We want a bright yellow field on the grey left side of a yard robot, so that drivers see it from the side. Washing brushes and gravel will hit it, and the colour has to last for years in the sun.

It lies on a formed ASA body side. That surface is curved with a radius of 1,200 mm both in plan and upright. Its widest point is 372 mm from the robot's centre plane, at Y 450 and 80 below the lid's seam (Y runs rearward along the seam from over the front axle). The free field has its corners at Y 164 and 757, 36 below the seam, and at Y 322 and 668, 235 below. Nothing may show through or hold water behind it. It may stand out to 390 from the centre plane.

Temperature runs from -20 to 40 °C. Sixty a year.

Paint would chip under gravel, so the colour goes right through a separate skin. I use yellow ASA, 3 mm thick: it is the same plastic as the side beneath, so both grow alike with heat and the joint isn't sheared.

The sheet is vacuum-formed to the side's curve with 0.1 mm left for adhesive, and then routed to outline. Forming is needed because the surface curves both ways; over the panel's 574 mm length it bows by 574² / (8 × 1,203) = 34 mm, and a flat sheet forced onto that would keep pulling at the bond. The outside comes to 375 mm from the centre plane.

The outline runs from Y 168 to 742 at the top, 40 below the seam, and narrows downward in soft curves to about 220 below. It stays inside the field all round. A full bond leaves no holes and no pocket for water.

The model, in CadQuery:

```python
"""Left panel."""

import cadquery as cq

SKIN = 3
FLANK_X, FLANK_Y, FLANK_R, FLANK_BELT = 372, 450, 1200, -80  # widest point, its radius in plan and section, and its height under the seam
PANEL_OUTLINE = [(168, -40, 4), (326, -212, 70), (490, -224, 900), (650, -202, 50), (742, -40, 4)]
PANEL_BOND = 0.1


def flank_bulge(wall):
    """The swell of the left flank."""
    # the ball's seam faces inboard, clear of the panel
    plane = cq.Plane(origin=(FLANK_X - FLANK_R, FLANK_Y, FLANK_BELT), xDir=(-1, 0, 0), normal=(0, 0, 1))
    return cq.Workplane(plane).sphere(FLANK_R - wall)


def make_left_panel():
    panel = (
        cq.Workplane("YZ", origin=(250, 0, 0))
        .polyline([(y, z) for y, z, _ in PANEL_OUTLINE])
        .close()
        .extrude(150)
    )
    for y, z, radius in PANEL_OUTLINE:
        panel = panel.edges(cq.selectors.NearestToPointSelector((325, y, z))).fillet(radius)
    return panel.intersect(flank_bulge(-PANEL_BOND - SKIN)).cut(flank_bulge(-PANEL_BOND))


result = make_left_panel()
```
